A motor in this gearbox raises a toy car's body into a robot, and your part is the upper half. It also carries the hinge on which the cabin turns. Datum: the floor under the rear axle, on the centre line; x left, y to the tail, z up, in mm.

The lower half meets you at z 36.5 and has 2.2 dowels at (−10.6, −28.6) and (24.4, −35.6), and 2.6 holes at (−17, −28.5), (23.6, −29) and (5, −59.4). On that plane lie the output shaft (y −46, turning on a hub of 6.0 diameter up to x 3.3 and one of 4.9 beyond x 24.9), two 2 × 20 gear pins (y −35 and −24) and a 130 motor (y −13, front face at x −1). The gears reach 8.8 from their axes, within x 1.4 to 18.1. A spring clutch, 10 in diameter, continues on the output shaft to x 24.9.

The cabin hinge is at y −21, z 51.5, on 2 mm pins; the cabin's lugs fill x ±16.6 to ±19. Folded, the cabin's bracket lies above z 47.1 from y −54 to −27, but for two ribs at x ±24, y −53 to −49, that reach down to z 44, and two screw heads, 4.4 across at (±22.5, −45.5), that reach down to z 45.2. A leaf switch with a 2.0 hole stands on top at (−3.2, −30.6). Its leaf reaches forward to y −49, and the finger of a crank on the output shaft presses it at y −43. The crank lies at x −8 to −1.4 and swings between forward and upright, up to 15.8 from the shaft's axis; toward the tail, neither it nor its finger passes y −39.6.

The hinge takes up to 40 N, about 30 of it on the right.

Putting the hinge on the gearbox keeps the lift's force in the gearbox and the three posts under it, instead of sending it through the rest of the chassis. While the cabin rises, the hinge pulls this half up and the output shaft presses the lower half down, so the three screws, which pass through both halves and bite in the posts, hold the two together. The lid is an ABS moulding parted at z 36.5. Only the hinge holes need side pins in the tool.

The gear chamber is 9.2 high over gears of 8.8, with a 1.2 wall, so its roof ends at z 46.9, under the folded bracket. A lower vault covers the clutch. Half bores in the end walls carry the output shaft's hubs, and ribs inside keep the gears in line on their pins.

Two posts, 4.4 thick, rise to the hinge at x ±11.8 to ±16.2, about 0.5 from the cabin's lugs. Their 1.97 holes grip the pins, and the lugs turn on them. The right post stands over the lower motor housing, so it gets a foot. With 30 N about 6 mm above that housing, its stress stays under 10 MPa.

Holes of 2.3 take the dowels, and three of 2.6 the screws. A 1.9 peg and a low fence place the switch without measuring.

CAD program (build123d, mm):

```python
"""Lift gearbox lid."""

from math import acos, radians, sin, tan
from build123d import *

WALL = 1.2
DRAFT = 1.0
CLEAR_D = 2.6
PRESS_D = 1.97
DOWEL_HOLE = 2.3
CABIN_HINGE = (-21, 51.5)
HINGE_POST_X = (11.8, 16.2)
MODULE = 0.5
PINION_TEETH, DRIVE_TEETH, LIFT_TEETH = 10, 29, 34
DRIVE_STEP, LIFT_STEP = (MODULE * (PINION_TEETH + z) / 2 for z in (DRIVE_TEETH, LIFT_TEETH))
MOTOR_D = 20
MOTOR_FLATS = 15
MOTOR_L = 25
FLANGE = 2
SHAFT_SEAT_D, SHAFT_END_ROOM = 2.05, 0.3  # gear shafts lie in blind seats, which take ISO 2338's longest pin
CRANK_AXIS = (-46, 36.5)
LIFT_Z, LIFT_MOTOR_X = CRANK_AXIS[1], -1
LIFT_B, LIFT_A, LIFT_M = (CRANK_AXIS[0] + k * LIFT_STEP for k in (1, 2, 3))
DOG_X = 10.6
JOURNAL_X = 3.3
LIFT_SHAFT_X, LIFT_SHAFT_L, LIFT_CHAMBER_X, LIFT_END_X = (-0.5, 1), 20, 18.8, 28
THRUST_RIBS = [(LIFT_A - 6, LIFT_A + 11, 10.55, 12.1), (LIFT_B - 2.4, LIFT_B + 2.05, 0.5, 3.65), (LIFT_B - 1.95, LIFT_A + 3, 18.2, 19.6),
               (CRANK_AXIS[0] - 11, CRANK_AXIS[0], 7.4, DOG_X - 0.1), (CRANK_AXIS[0] - 11, CRANK_AXIS[0] + 4.6, 0.5, JOURNAL_X)]
LIFT_SCREWS, LIFT_DOWELS = [(-17, -28.5), (23.6, -29), (5, -59.4)], [(-10.6, -28.6), (24.4, -35.6)]
CRANK_HUB_D = 6.1
LIMIT_AT = (-3.2, -30.6)
DOG_RISE = 0.7
DOG_T = 1.5
DOG_HUB_D = 5.2
OUTPUT_WEB = 2.4
SPRING_L = 8
SPRING_X, SPRING_WASHER = DOG_X + DOG_T + DOG_RISE + OUTPUT_WEB, (5.3, 10, 1)  # ISO 7089 M5
CLIP_X, CLIP = SPRING_X + SPRING_L + SPRING_WASHER[2], (4, 9, 0.7)  # DIN 6799 4: groove, outside, thickness


def spot(axis, u, v, h):
    """The point at (u, v) of a sketch across an axis, h along it. Sketches across x are (y, z), across y (x, z), across z (x, y)."""
    return Vector({"x": (h, u, v), "y": (u, h, v), "z": (u, v, h)}[axis])


def rect(u0, u1, v0, v1, r=0):
    return [(u0, v0, r), (u1, v0, r), (u1, v1, r), (u0, v1, r)]


def inset(corners, d):
    """The outline moved inward by d. A corner is (u, v) or (u, v, radius)."""
    pts = [Vector(*p[:2]) for p in corners]
    way = 1 if sum(a.cross(b).Z for a, b in zip(pts, pts[1:] + pts[:1])) > 0 else -1
    out = []
    for k, p in enumerate(pts):
        a, b = (p - pts[k - 1]).normalized(), (pts[(k + 1) % len(pts)] - p).normalized()
        q = p + Vector(-a.Y - b.Y, a.X + b.X) * (way * d / (1 + a.dot(b)))
        r = corners[k][2] if len(corners[k]) > 2 else 0
        out.append((q.X, q.Y, r and max(r - d * way * (1 if a.cross(b).Z > 0 else -1), 0.2)))
    return out


def outline(points, radii):
    """A closed wire through the points, its corners rounded."""
    ends = []
    for k, (p, r) in enumerate(zip(points, radii)):
        a, b = (points[k - 1] - p).normalized(), (points[(k + 1) % len(points)] - p).normalized()
        half = acos(max(a.dot(b), -1)) / 2
        ends.append((p + a * (r / tan(half)), p + (a + b).normalized() * (r / sin(half) - r), p + b * (r / tan(half))) if r else (p, None, p))
    edges = []
    for (start, mid, end), after in zip(ends, ends[1:] + ends[:1]):
        if mid is not None:
            edges.append(Edge.make_three_point_arc(start, mid, end))
        edges.append(Edge.make_line(end, after[0]))
    return Wire(edges)


def sketch(axis, corners, h):
    return outline([spot(axis, *p[:2], h) for p in corners], [p[2] if len(p) > 2 else 0 for p in corners])


def prism(axis, corners, a, b, draft=DRAFT):
    """The outline extruded from a to b; the draft narrows it toward b."""
    if not draft:
        return Solid.extrude(Face(sketch(axis, corners, a)), spot(axis, 0, 0, b - a))
    return Solid.make_loft([sketch(axis, corners, a), sketch(axis, inset(corners, abs(b - a) * tan(radians(draft))), b)], ruled=True)


def rib(axis, corners, a, b, base, lean=1, draft=DRAFT):
    """The outline extruded from a to b across the mould's pull: it is that thick where its coordinate number `lean` is `base`, and thins away from there."""
    thin = [abs(p[lean] - base) * tan(radians(draft)) * (1 if b > a else -1) for p in corners]
    radii = [p[2] if len(p) > 2 else 0 for p in corners]
    return Solid.make_loft([outline([spot(axis, *p[:2], h + s * t) for p, t in zip(corners, thin)], radii) for h, s in ((a, 1), (b, -1))], ruled=True)


def post(axis, at, d, a, b, draft=0.6):
    """A round boss, peg or hole of diameter d at a; the draft narrows it toward b."""
    plane, length = Plane(spot(axis, *at, a), z_dir=spot(axis, 0, 0, b - a)), abs(b - a)
    if not draft:
        return Solid.make_cylinder(d / 2, length, plane)
    return Solid.make_cone(d / 2, d / 2 - length * tan(radians(draft)), length, plane)


def bore(axis, at, d, a, b):
    return post(axis, at, d, a, b, 0)


def flipped(shape):
    return shape.mirror(Plane.YZ)


def cut(*shapes):
    add(list(shapes), mode=Mode.SUBTRACT)


def vault(y0, y1, height, x0, x1, r, z=0):
    """Half of a gearbox's chamber, standing on the split at z; a negative height hangs it below."""
    lean = abs(height) * tan(radians(DRAFT))
    return rib("x", [(y0, z), (y0 + lean, z + height, r), (y1 - lean, z + height, r), (y1, z)], x0, x1, z, draft=0.6)


def lift_half(way):
    """What the lift gearbox's lid (way 1) and tray (way -1) have in common."""
    o, z, end = CRANK_AXIS[0], LIFT_Z, LIFT_CHAMBER_X
    can, back, clutch = MOTOR_D / 2 + 0.1, LIFT_MOTOR_X - MOTOR_L - 0.15, CLIP_X + CLIP[2] + 0.3
    x, y = LIMIT_AT
    plan = [(back - WALL, LIFT_M + can + WALL), (back - WALL, -24.4), (-21, -26), (-20.4, -32, 1.5), (-7.4, -32), (-7.4, -34.6), (-0.4, -34.6), (-0.4, -57), (1.8, -62.3, 1), (8.2, -62.3, 1),
            (10, -57), (21, -57), (21, -52.8), (LIFT_END_X, -52.8), (LIFT_END_X, -34), (26.6, -25.8), (21, -24.6), (21, -13), (10.4, LIFT_M + can + WALL)]
    with BuildPart() as half:
        add(prism("z", plan, z, z + way * FLANGE, 0))
        add([vault(o - 10.8, LIFT_A + 10.8, way * 10.4, -0.2, end + WALL, 9, z), vault(LIFT_M - can - WALL, LIFT_M + can + WALL, way * 8.7, back - WALL, 10.2, 4.6, z),
             vault(o - 6.7, o + 6.7, way * 6.7, end, clutch + 1.8, 5.6, z)])
        # a peg and a fence place the limit switch
        add([bore("z", LIMIT_AT, 1.9, z + way * FLANGE, z + way * (FLANGE + 3)), prism("z", rect(x - 3.45, x - 2.25, y - 3, y + 3), z + way * FLANGE, z + way * (FLANGE + 1.6), 0)])
        # ribs keep the gears in line on each shaft
        ribs = [prism("z", rect(x0, x1, y0, y1), z + way * 9.6, z - way, 0.55) for y0, y1, x0, x1 in THRUST_RIBS]
        cut(vault(o - 9.6, LIFT_A + 9.6, way * 9.2, 1.3, end, 8, z) - ribs, vault(o - 5.5, o + 5.5, way * 5.5, end - 1, clutch, 4.5, z))
        cut(*(vault(LIFT_M - can, LIFT_M + can, way * (MOTOR_FLATS / 2 + 0.05), a, b, 3.4, z) for a, b in ((back, LIFT_MOTOR_X + 0.15), (1.2, 9))))
        cut(bore("x", (LIFT_M, z), 10.1, back - 2, back + 1), bore("x", (LIFT_M, z), 6.05, -2, 2))
        cut(prism("z", rect(back + 0.1, back + 4, LIFT_M + can - 1, LIFT_M + can + 2), z, z + way * 3, 0))  # window for the motor's tags and leads
        cut(bore("x", CRANK_AXIS, CRANK_HUB_D - 0.04, -1, JOURNAL_X + 0.2), bore("x", CRANK_AXIS, 3.3, 0, 12), bore("x", CRANK_AXIS, DOG_HUB_D - 0.18, clutch - 1, LIFT_END_X + 1))
        cut(*(bore("x", (y, z), SHAFT_SEAT_D, x - SHAFT_END_ROOM, x + LIFT_SHAFT_L + SHAFT_END_ROOM) for x, y in zip(LIFT_SHAFT_X, (LIFT_A, LIFT_B))))
        cut(*(bore("z", at, CLEAR_D, z - 3, z + 3) for at in LIFT_SCREWS))
    return half.part


ky, kz = CABIN_HINGE
with BuildPart() as lid:
    add(lift_half(1))
    shape = [(ky - 4.4, 43.6), (ky - 2.5, kz + 2.3, 2), (ky + 2.4, kz + 2.3, 2), (ky + 3.6, 43.6)]
    hinge_post = rib("x", shape, *HINGE_POST_X, 43.6, draft=0.6)
    add(hinge_post - vault(CRANK_AXIS[0] - 10.4, LIFT_A + 10.4, 9.8, 0, LIFT_CHAMBER_X, 8.6, LIFT_Z))
    foot = prism("z", rect(-HINGE_POST_X[1] - 0.2, -HINGE_POST_X[0] + 0.2, ky - 4.6, ky), LIFT_Z + 1, 45, 0.6)
    add((flipped(hinge_post) + foot) - vault(LIFT_M - 10.6, LIFT_M + 10.6, 8.1, -27, 0, 4, LIFT_Z))
    cut(bore("x", CABIN_HINGE, PRESS_D, -18, 18), *(bore("z", at, DOWEL_HOLE, LIFT_Z, LIFT_Z + FLANGE) for at in LIFT_DOWELS))

result = lid.part
```
